All cables of a robot arm enter its cast base through this plate. It closes a 200 x 104 mm opening and is held by six M6 screws, at x = -110, 0 and 110 and y = ±61 mm from the opening's centre; the flat face round it is 260 x 160 mm. It carries two size 24 B sockets (cut-out 112 x 35, flange 140 x 43, four M4 on 130 x 32), which measure 57 mm over the pins for their hoods' locking levers. It also takes an M14 air union, an M8 earth stud and a cable bracket on two M8 screws 24 mm apart.

The joint must keep out dust and splashes, and the plate has to conduct to the bare iron behind it. We need 400 a year.

Everything here is a hole in a flat piece, so it is laser cut from 4 mm mild steel, 244 x 146 mm. That covers the opening by 22 mm at the ends and 21 mm along the sides, enough for the screws and a bead of liquid gasket.

The sockets lie one above the other, 64 mm apart, which leaves 7 mm between the pins of one and those of the other. Both are set 29 mm off centre. The other side then has room for the bracket's two holes, the 14.5 mm air hole and the earth stud.

The sockets' M4 screws go straight into the plate: 4 mm gives almost six turns of thread, and the sockets need no nuts inside the base. The holes are tapped in a jig after cutting. Zinc plating stops rust and still conducts, which paint would not.

The part in build123d (millimetres):

```python
"""Connector plate. The opening's centre lies at x = 122, y = 0. The face on the base is z = 0, and y points down on the robot."""

import math
from typing import NamedTuple
from build123d import *

LEAD_IN = 0.5
DRILL_POINT = 140


class Thread(NamedTuple):
    pitch: float
    core: float
    clear: float
    head: float
    sink: float
    key: float


THREADS = {  # ISO 4762 cap screws, ISO 273 medium holes
    3: Thread(0.5, 2.5, 3.4, 5.5, 6.5, 2.5),
    4: Thread(0.7, 3.3, 4.5, 7, 8, 3),
    5: Thread(0.8, 4.2, 5.5, 8.5, 10, 4),
    6: Thread(1, 5, 6.6, 10, 11, 5),
    8: Thread(1.25, 6.8, 9, 13, 14, 6),
    10: Thread(1.5, 8.5, 11, 16, 17.5, 8),
    12: Thread(1.75, 10.2, 13.5, 18, 19.5, 10),
    16: Thread(2, 14, 17.5, 24, 26, 14),
    20: Thread(2.5, 17.5, 22, 30, 32, 17),
}


def top(z, x=0, y=0):
    return Plane((x, y, z), (1, 0, 0), (0, 0, 1))


def front(x, y=0, z=0):
    return Plane((x, y, z), (0, 1, 0), (1, 0, 0))


def corners(w, h):
    return [(u * w / 2, v * h / 2) for u, v in ((1, 1), (-1, 1), (-1, -1), (1, -1))]


def spots(face, points=((0, 0),)):
    return [face.location * Pos(*p) for p in points]


def moved(places, by):
    return [by * place for place in places]


def sunk(places, depth):
    return [place * Pos(0, 0, -depth) for place in places]


class Cut(NamedTuple):
    """A line of a piece's machining table. It is cut at each place, from `above` over it to `depth` under it."""

    name: str
    kind: str  # face, pocket, seat, spigot, keyway, drill, sink, ream or tap
    places: list
    d: float  # diameter, or width
    depth: float = 0
    above: float = 0
    length: float = 0  # of a cut that isn't round
    corner: float = 0
    core: float = 0  # the hole that is there before; of a spigot, what is left standing
    pitch: float = 0
    drilled: float = 0  # depth of a thread's core hole


def tapped(name, places, d, depth, through=False, pitch=0, above=0):
    pitch = pitch or THREADS[d].pitch
    core = THREADS[d].core if pitch == THREADS[d].pitch else d - pitch
    depth += 2.5 * pitch * through
    return Cut(name, "tap", places, d, depth, above, core=core, pitch=pitch, drilled=depth + 2 * pitch)


class Screws(NamedTuple):
    """A set of cap screws. The places lie under the heads, and the thread starts `grip` further down."""

    places: list
    d: int
    length: int
    grip: float

    def on(self, frame):
        return self._replace(places=moved(self.places, frame))

    def seen_from(self, frame):
        return self.on(frame.inverse())

    def holes(self, name, start=0):
        return Cut(name, "drill", sunk(self.places, start), THREADS[self.d].clear, self.grip - start + 0.5)

    def sinks(self, name, depth):
        return Cut(name, "sink", self.places, THREADS[self.d].sink, above=depth)

    def threads(self, name, through=0):
        depth = through or math.ceil(self.length - self.grip + 1.5 * THREADS[self.d].pitch)
        return tapped(name, sunk(self.places, self.grip), self.d, depth, bool(through))


def cutter(cut):
    """The room that one cut takes out."""
    with BuildPart() as room:
        if cut.length:
            with BuildSketch(Plane.XY.offset(-cut.depth)):
                if cut.kind == "keyway":
                    SlotOverall(cut.length, cut.d, rotation=90)
                else:
                    RectangleRounded(cut.d, cut.length, cut.corner) if cut.corner else Rectangle(cut.d, cut.length)
            extrude(amount=cut.depth + cut.above)
        else:
            r, inner = cut.d / 2, cut.core / 2 * (cut.kind == "spigot")
            point = 1 / math.tan(math.radians(DRILL_POINT / 2))
            outline = {
                "tap": [(r, cut.above), (r, -cut.depth), (cut.core / 2, -cut.depth), (cut.core / 2, -cut.drilled), (0, -cut.drilled - point * cut.core / 2)],
                "drill": [(r, cut.above), (r, -cut.depth), (0, -cut.depth - point * r)],
                "ream": [(r, cut.above), (r, -cut.depth), (r - 0.15, -cut.depth), (r - 0.15, -cut.depth - 1), (0, -cut.depth - 1 - point * r)],
                "seat": [(r + LEAD_IN, 0), (r, -LEAD_IN), (r, -cut.depth), (0, -cut.depth)],
            }.get(cut.kind, [(r, cut.above), (r, -cut.depth), (inner, -cut.depth)])
            with BuildSketch(Plane.XZ):
                Polygon(*outline[::-1], (inner, cut.above), align=None)
            revolve(axis=Axis.Z)
    return room.part


def machine(table):
    """Takes a machining table's cuts out of the part that is being built."""
    for cut in table:
        room = cutter(cut)
        add([room.moved(place) for place in cut.places], mode=Mode.SUBTRACT)


def box_of(face, w, h, corner=0):
    with BuildSketch(face) as sketch:
        RectangleRounded(w, h, corner) if corner else Rectangle(w, h)
    return sketch.sketch


PANEL_T = 4
PANEL_POINTS = [(y, z) for y in (-110, 0, 110) for z in (-61, 61)]


class Sheet(NamedTuple):
    """Straight lengths and the bends between them; holes as (leg, along, across, d), windows as (leg, along, across, length, width)."""

    thick: float
    width: float
    legs: list
    bends: list = []
    holes: list = []
    windows: list = []
    corner: float = 5

    def bend_axis(self, k):
        return Axis((self.legs[k], 0, 2 * self.thick if self.bends[k] > 0 else -self.thick), (0, -1, 0))

    def leg_at(self, leg):
        """Where a leg begins; the bends' inner radius is one thickness."""
        at = Location()
        for k in range(leg):
            pivot = self.bend_axis(k).position
            at = at * Pos(pivot) * Rot(0, -self.bends[k], 0) * Pos(0, 0, -pivot.Z)
        return at

    def on_top(self, hole):
        return self.leg_at(hole[0]) * Pos(hole[1], hole[2], self.thick)


WINDOW_CORNER = 3


def sheet_piece(sheet):
    with BuildPart() as piece:
        for k, length in enumerate(sheet.legs):
            face = Plane(sheet.leg_at(k))
            with BuildSketch(face) as leg:
                Rectangle(length, sheet.width, align=(Align.MIN, Align.CENTER))
                ends = leg.vertices().group_by(Axis.X)
                if free := list(ends[0]) * (k == 0) + list(ends[-1]) * (k == len(sheet.bends)):
                    fillet(free, sheet.corner)
                for _, x, y, d in (hole for hole in sheet.holes if hole[0] == k):
                    with Locations((x, y)):
                        Circle(d / 2, mode=Mode.SUBTRACT)
                for _, x, y, w, h in (window for window in sheet.windows if window[0] == k):
                    with Locations((x, y)):
                        RectangleRounded(w, h, WINDOW_CORNER, mode=Mode.SUBTRACT)
            extrude(amount=sheet.thick)
            if k < len(sheet.bends):
                edge = box_of(Plane(face.location * front(length, 0, sheet.thick / 2).location), sheet.width, sheet.thick)
                axis = sheet.bend_axis(k).located(face.location)
                revolve(edge, axis if sheet.bends[k] > 0 else axis.reverse(), abs(sheet.bends[k]))
    return piece.part


def centred(length, points, d):
    return [(0, length / 2 + x, y, d) for x, y in points]


PANEL_SIZE, SOCKET_SPOTS, SOCKET_CUT, SOCKET_SPAN, SOCKET_FLANGE = (244, 146), [(-29, -32), (-29, 32)], (112, 35), (130, 32), (140, 43, 5)
AIR_SPOT = (58, -25)
EARTH_SPOT = (86, -25)
AIR_D = 14
RELIEF_SPOT, RELIEF_SPAN = (50, 26), 24  # the bracket that takes the harness's pull and twist off the sockets
RELIEF_POINTS = [(RELIEF_SPOT[0], RELIEF_SPOT[1] + way * RELIEF_SPAN / 2) for way in (1, -1)]
SOCKET_POINTS = [(x + u, y + v) for x, y in SOCKET_SPOTS for u, v in corners(*SOCKET_SPAN)]
SOCKET_SCREWS = Screws(spots(top(PANEL_T + SOCKET_FLANGE[2], PANEL_SIZE[0] / 2), SOCKET_POINTS), 4, 10, SOCKET_FLANGE[2])
CONNECTOR_PLATE = Sheet(PANEL_T, PANEL_SIZE[1], [PANEL_SIZE[0]],
                        holes=centred(PANEL_SIZE[0], PANEL_POINTS, THREADS[6].clear) + centred(PANEL_SIZE[0], [*RELIEF_POINTS, EARTH_SPOT], THREADS[8].clear) + centred(PANEL_SIZE[0], [AIR_SPOT], AIR_D + 0.5),
                        windows=[(0, PANEL_SIZE[0] / 2 + x, y, *SOCKET_CUT) for x, y in SOCKET_SPOTS])
CONNECTOR_PLATE_CUTS = [SOCKET_SCREWS.threads("socket threads", through=PANEL_T)]

with BuildPart() as plate:
    add(sheet_piece(CONNECTOR_PLATE))
    machine(CONNECTOR_PLATE_CUTS)

result = plate.part
```
